The first wrist joint of our robot arm needs a housing that joins its drive to the forearm tube, square to it. Distances z run along the joint's axis from its output face.

The drive slides in from the output end. Its 77.9 mm spigot and 92 mm flange seat at z = 10, and its motor is 76 mm across. A cap with a 77.9 mm spigot and an O-ring seats at z = 120. Flange and cap each have eight holes for M3 on an 85 mm circle, the first 22.5° from the forearm's direction.

The tube's 82 mm flange seats 52 mm from the joint's axis, centred at z = 53. It has a 60 mm spigot 5 mm long, and eight M4 holes on a 72 mm circle, the first along the joint's axis.

Peak torque is 70 N m. Seven thin cores pass from drive to tube. It holds gas at up to 7 kPa, outdoors. 30 a year.

A barrel with a collar on its side would be mostly chips if milled from solid, so it is sand cast in A356 on a core. The barrel is then bored on the lathe and the collar on the mill.

The bore is 78 mm and the barrel 85 mm outside, a 3.5 mm wall. At both ends it thickens to 92 mm over 13 mm, which gives the M3 threads a 7 mm rim. Chamfers of 0.7 mm lead the O-ring in.

The 82 mm collar has a 60 mm socket for the tube's spigot, and a 48 mm opening behind it for the cores. The joint's torque bends this flange: 4 x 70 / (8 x 0.072) = 490 N on the worst M4 screw. Two gussets tie the collar to the barrel. Its back is coned, so the pattern draws.

The part in build123d (millimetres):

```python
"""Forearm housing."""

import math
from types import SimpleNamespace as Sizes
from build123d import *

seat_fit = 0.03  # off a bore that holds a roller bearing or a dowel
lead_in = 0.5
head_sunk = 0.4  # countersunk heads
thread_pitch = {3: 0.5, 4: 0.7, 5: 0.8, 6: 1.0, 8: 1.25, 10: 1.5, 12: 1.75, 16: 2.0, 22: 2.5}
clearance = {3: 3.4, 4: 4.5, 5: 5.5, 6: 6.6, 8: 9, 10: 11, 16: 17.5}
tube_flange_t = 8
LARGE = Sizes(
    barrel=120, bore=112, rim=126, length=127, rim_screw=4, rim_screws=10, rim_start=0, nose_length=14, cap_length=10,
    stub_d=116, stub_z=68, stub_x=71, stub_back=44, socket=90, socket_depth=14, radial_screw=5, radial_length=25,
    tube_d=86, tube_bore=80, tube_circle=104, tube_screw=5, tube_screws=12, tube_start=15, tube_length=16,
    seal=100, cross=(70, 100, 13), cup_d=82, cup_l=32, cup_boss=5, cup_pilot=26, cup_circle=40, cup_screw=8, cup_screws=8, cup_length=25,
    spline_d=110, spline_t=20, spline_pilot=90, spline_circle=100, tie_screw=5, tie_length=70, tie_sunk=0,
    case_d=108, stator=(88, 58), ratio=160, clamp_boss=3, hub_floor=4, pin_angles=(67.5, 112.5, 247.5, 292.5), dowel_angles=(54, 126, 234, 306))
SMALL = Sizes(
    barrel=85, bore=78, rim=92, length=120, rim_screw=3, rim_screws=8, rim_start=22.5, nose_length=12, cap_length=8,
    stub_d=82, stub_z=53, stub_x=52, stub_back=30, socket=60, socket_depth=12, radial_screw=4, radial_length=20,
    tube_d=62, tube_bore=54, tube_circle=72, tube_screw=4, tube_screws=8, tube_start=0, tube_length=14,
    seal=68, cross=(40, 65, 10), cup_d=50, cup_l=26, cup_boss=4, cup_pilot=19, cup_circle=29, cup_screw=5, cup_screws=6, cup_length=16,
    spline_d=70, spline_t=14, spline_pilot=54, spline_circle=62, tie_screw=4, tie_length=55, tie_sunk=4,
    case_d=76, stator=(54, 35), ratio=100, clamp_boss=0, hub_floor=2, pin_angles=(), dowel_angles=())
nose_z = 7
barrel_z = 10
rim_l = 13
inner_clamp_t = 3
spline_lip = 3
rotor_bearing = (20, 32, 7)
stator_l = 18
brake_t = 12
spacer_h = 9
radial_angles = (45, 90, 135, 225, 270, 315)
hub_pin, rim_dowel = (8, 20), (4, 10)  # they carry the large joints' torque: 2.2 kN and 1.7 kN each at 400 N m
for j in (LARGE, SMALL):
    j.rim_circle = (j.bore + j.rim) / 2
    j.cross_end = nose_z + j.cross[2]
    j.cup_z = j.cross_end + inner_clamp_t
    j.case_z = j.cup_z + j.cup_l
    j.spline_z = j.case_z - j.spline_t
    j.front_bearing_z = j.case_z + spline_lip + 1.5
    j.stator_z = j.front_bearing_z + rotor_bearing[2] + 1
    j.shield_z = j.stator_z + stator_l + 0.5
    j.brake_z = j.shield_z + rotor_bearing[2] + 1.5
    j.encoder_z = j.brake_z + brake_t + 0.3
    j.board_z = j.brake_z + brake_t + spacer_h
    j.way_r = j.bore / 2 - 3
BASE = (Align.CENTER, Align.CENTER, Align.MIN)
TOP = (Align.CENTER, Align.CENTER, Align.MAX)


def polar(r, angle):
    return (r * math.cos(math.radians(angle)), r * math.sin(math.radians(angle)))


def bolt_circle(d, count, start=0):
    return [polar(d / 2, start + 360 * k / count) for k in range(count)]


def flipped(spots):
    """The same spots, on a plane that faces down."""
    return [(x, -y) for x, y in spots]


def above(z):
    """The plane at height z, for work that comes from above."""
    return Plane.XY.offset(z)


def below(z):
    """The plane at height z, for work that comes from below; its y runs the other way."""
    return Plane((0, 0, z), x_dir=(1, 0, 0), z_dir=(0, 0, -1))


def radial(r, angle, z):
    """A plane that faces outward from the z axis."""
    return Plane((*polar(r, angle), z), x_dir=(0, 0, 1), z_dir=(*polar(1, angle), 0))


def half_section(points, edge=lead_in):
    """The sketch of a turned piece from (radius, z) corners, counter-clockwise, with its square outer corners chamfered."""
    points = [Vector(p) for k, p in enumerate(points) if p != points[k - 1]]
    outline = []
    for a, b, c in zip(points[-1:] + points, points, points[1:] + points[:1]):
        square = (b - a).normalized().cross((c - b).normalized()).Z > 0.999
        if edge and square and b.X > 0 and min((b - a).length, (c - b).length) > 2.5 * edge:
            outline += [b + (a - b).normalized() * edge, b + (c - b).normalized() * edge]
        else:
            outline.append(b)
    with BuildSketch(Plane.XZ) as section:
        Polygon(*outline, align=None)
    return section.sketch


def outline(points, plane=Plane.XY, radius=0):
    """A polygon, with its corners rounded."""
    with BuildSketch(plane) as face:
        Polygon(*points, align=None)
        if radius:
            fillet(face.vertices(), radius)
    return face.sketch


def drill(plane, spots, d, depth):
    with Locations(plane), Locations(*spots):
        Cylinder(d / 2, depth, align=TOP, mode=Mode.SUBTRACT)


def blind_threads(plane, spots, size, depth):
    """Tapped holes, drilled two pitches deeper than the thread."""
    drill(plane, spots, size, depth)
    drill(plane, spots, round(size - thread_pitch[size] + 0.001, 1), depth + 2 * thread_pitch[size])


def countersunk_holes(plane, spots, size, depth):
    """For ISO 10642 heads, which lie a little under the face."""
    with Locations(plane), Locations(*spots):
        CounterSinkHole(clearance[size] / 2, 1.12 * size + head_sunk, depth, 90)


def lead_ins(plane, spots, d, size=lead_in):
    """Chamfers at the mouths of bores."""
    with Locations(plane), Locations(*spots):
        Cone(d / 2 - size, d / 2 + size, 2 * size, align=TOP, mode=Mode.SUBTRACT)


def rod(d, z0, z1, at=(0, 0), plane=Plane.XY, mode=Mode.ADD):
    with Locations(plane), Locations((*at, z0)):
        Cylinder(d / 2, z1 - z0, align=BASE, mode=mode)


def radial_holes(j, outside, z, frame=Plane.XY):
    """For the screws that hold a joint's hub in its socket, and the pins that drive it."""
    for angle in radial_angles:
        seat = Plane(frame.location * radial(outside / 2, angle, z).location)
        countersunk_holes(seat, [(0, 0)], j.radial_screw, (outside - j.socket) / 2 + 1)
    for angle in j.pin_angles:
        drill(Plane(frame.location * radial(outside / 2, angle, z).location), [(0, 0)], hub_pin[0] - seat_fit, (outside - j.socket) / 2 + 1)


barrel_lead_in = 0.7  # wider than the O-ring stands out


def stub_face(x, z):
    """The face of a housing's side collar; its x runs along the barrel."""
    return Plane((x, 0, z), x_dir=(0, 0, 1), z_dir=(1, 0, 0))


def side_collar(j, x, z):
    """The collar's back is coned, for draft."""
    r, back = j.stub_d / 2, j.stub_back
    revolve(outline([(back - 3, z), (x, z), (x, z + r), (back, z + r)], Plane.XZ), Axis((0, 0, z), (1, 0, 0)))


def gussets(j):
    r, t = j.stub_d / 2 - 2, 2.5
    for side in (-1, 1):
        with BuildSketch(Plane.XZ.offset(-side * r * 0.6)) as root, Locations((j.stub_back + 1, j.stub_z)):
            Rectangle(j.stub_back - 8, 2 * t + 2, align=(Align.MAX, Align.CENTER))
        with BuildSketch(Plane.XZ.offset(-side * r)) as crest, Locations((j.stub_back + 1, j.stub_z)):
            Rectangle(j.stub_back - 9, 2 * t, align=(Align.MAX, Align.CENTER))
        loft([root.sketch, crest.sketch])


def barrel_outline(j):
    r, rim = j.barrel / 2, j.rim / 2
    return [(rim, barrel_z), (rim, barrel_z + rim_l), (r, barrel_z + rim_l + 2), (r, j.length - rim_l - 2), (rim, j.length - rim_l), (rim, j.length)]


def rim_spots(j):
    return bolt_circle(j.rim_circle, j.rim_screws, j.rim_start)


def dowel_spots(j):
    return [polar(j.rim_circle / 2, angle) for angle in j.dowel_angles]


def tube_spots(j):
    return bolt_circle(j.tube_circle, j.tube_screws, j.tube_start)


def housing_body(j):
    """The outside of a joint's sand casting."""
    with BuildPart() as body:
        revolve(half_section([(0, barrel_z), *barrel_outline(j), (0, j.length)], 0), Axis.Z)
        side_collar(j, j.stub_x, j.stub_z)
        gussets(j)
    return body.part


def collar_bores(j, face, for_tube):
    drill(face, [(0, 0)], j.socket, j.socket_depth)
    lead_ins(face, [(0, 0)], j.socket)
    drill(face, [(0, 0)], j.socket - 12, face.origin.X)
    if for_tube:
        blind_threads(face, tube_spots(j), j.tube_screw, j.tube_length - tube_flange_t + 1.5)
    else:
        radial_holes(j, j.stub_d, -j.socket_depth / 2, face)


j = SMALL
for_tube = True

with BuildPart() as housing:
    add(housing_body(j))
    rod(j.bore, barrel_z, j.length, mode=Mode.SUBTRACT)
    for end in (below(barrel_z), above(j.length)):
        lead_ins(end, [(0, 0)], j.bore, barrel_lead_in)
    collar_bores(j, stub_face(j.stub_x, j.stub_z), for_tube)
    blind_threads(below(barrel_z), rim_spots(j), j.rim_screw, 2.5 * j.rim_screw)
    blind_threads(above(j.length), rim_spots(j), j.rim_screw, 2.5 * j.rim_screw)
    for at in dowel_spots(j):
        drill(below(barrel_z), flipped([at]), rim_dowel[0] - seat_fit, rim_dowel[1] - 2)

result = housing.part
```
